Toy rules want button cells behind a cover that opens only with a tool and keeps its screw. This cover closes the cell bay in a toy's flat belly, 100,000 times a year. From the bay's middle at the belly's outer face, the opening is 19.7 mm across by 12.1 mm front to back, with a notch at the front, 14 mm wide, that ends 8.8 mm ahead of the middle. Beyond the notch the belly wall runs on, 1.3 mm thick, with 1.4 mm of headroom above it. The cells begin 1.4 mm above the outer face. A round seat, 5.9 mm across and 2.6 mm deep, lies 8.8 mm behind the middle, open to the bay at its full width, for the screw: 1.7 mm thread only on its last 4.2 mm, a 1.2 mm waist above, and a 3.2 mm head.

One screw is enough if the other end hooks in. The door is an ABS moulding, a 1.2 mm plate flush with the belly, which leaves 0.2 mm under the cells.

At the front a tongue 13.8 mm wide fills the notch, steps up over the belly wall and overlaps it by about 1 mm. The door goes in tilted, tongue first, and then swings shut.

At the back an ear 5.6 mm across fills the round seat. Its recess, 3.7 mm wide, sinks the screw's head and leaves a 1 mm floor with a 1.4 mm hole. The 1.7 mm thread forms its way through this hole once. After that the 1.2 mm waist turns freely in it, and the thread keeps the screw from falling out.

The model, in CadQuery:

```python
"""Cell door, as it lies in the toy: x across, y to the back, z up. The bay's middle at the belly's outer face is at (0, 17, -11)."""

import cadquery as cq

wall = 1.3
gap = 0.1  # round a piece that is shut in
belly_z = -11
well_d = 3.7
bay_y = 17
bay_r = 6
bay_x = 9.7
bay_wall = 1.1
scoop_x, scoop_depth = (-0.9, 6.7), 1.5  # in the bay's front wall, across two cells: a nail or the screwdriver passes their middle and hooks them out
bay_front = bay_y - scoop_depth - bay_r - bay_wall
door_t, door_screw_y, door_ear_d, door_ear_h, door_floor = 1.2, 25.8, 5.6, 2.6, 1
tongue_w, tongue_reach = 2 * scoop_x[1] + 0.4, 1.2
door_hole_d = 1.4
floor_z = belly_z + wall


def door_ear():
    """The lug that takes the door's screw, from the belly up."""
    length = door_screw_y - bay_y - bay_r + 0.6
    plane = cq.Workplane("XY", origin=(0, door_screw_y, belly_z))
    neck = plane.center(0, -length / 2).rect(door_ear_d, length).extrude(door_ear_h)
    return plane.circle(door_ear_d / 2).extrude(door_ear_h).union(neck)


def make_cell_door():
    plate = (
        cq.Workplane("XY", origin=(0, bay_y, belly_z))
        .rect(2 * bay_x, 2 * bay_r - gap)
        .extrude(door_t)
        .edges("|Z")
        .fillet(0.6)
    )

    # the tongue covers the scoop and steps up, to lie on the shell's floor
    low, high, tip, root = floor_z + gap / 2, floor_z + gap / 2 + door_t, bay_front - tongue_reach, bay_y - bay_r + 0.7
    tongue = (
        cq.Workplane("YZ")
        .polyline([
            (bay_front + 0.8, belly_z), (root, belly_z), (root, belly_z + door_t), (bay_front + 2.2, belly_z + door_t), (bay_front + 2.2, high),
            (tip + 0.4, high), (tip, high - 0.4), (tip, low), (bay_front + 0.3, low),
        ])
        .close()
        .extrude(tongue_w / 2, both=True)
    )

    return (
        plate.union(door_ear())
        .union(tongue)
        .faces("<Z")
        .workplane(origin=(0, door_screw_y, belly_z))
        .cboreHole(door_hole_d, well_d, door_ear_h - door_floor, door_ear_h)
    )


result = make_cell_door()
```
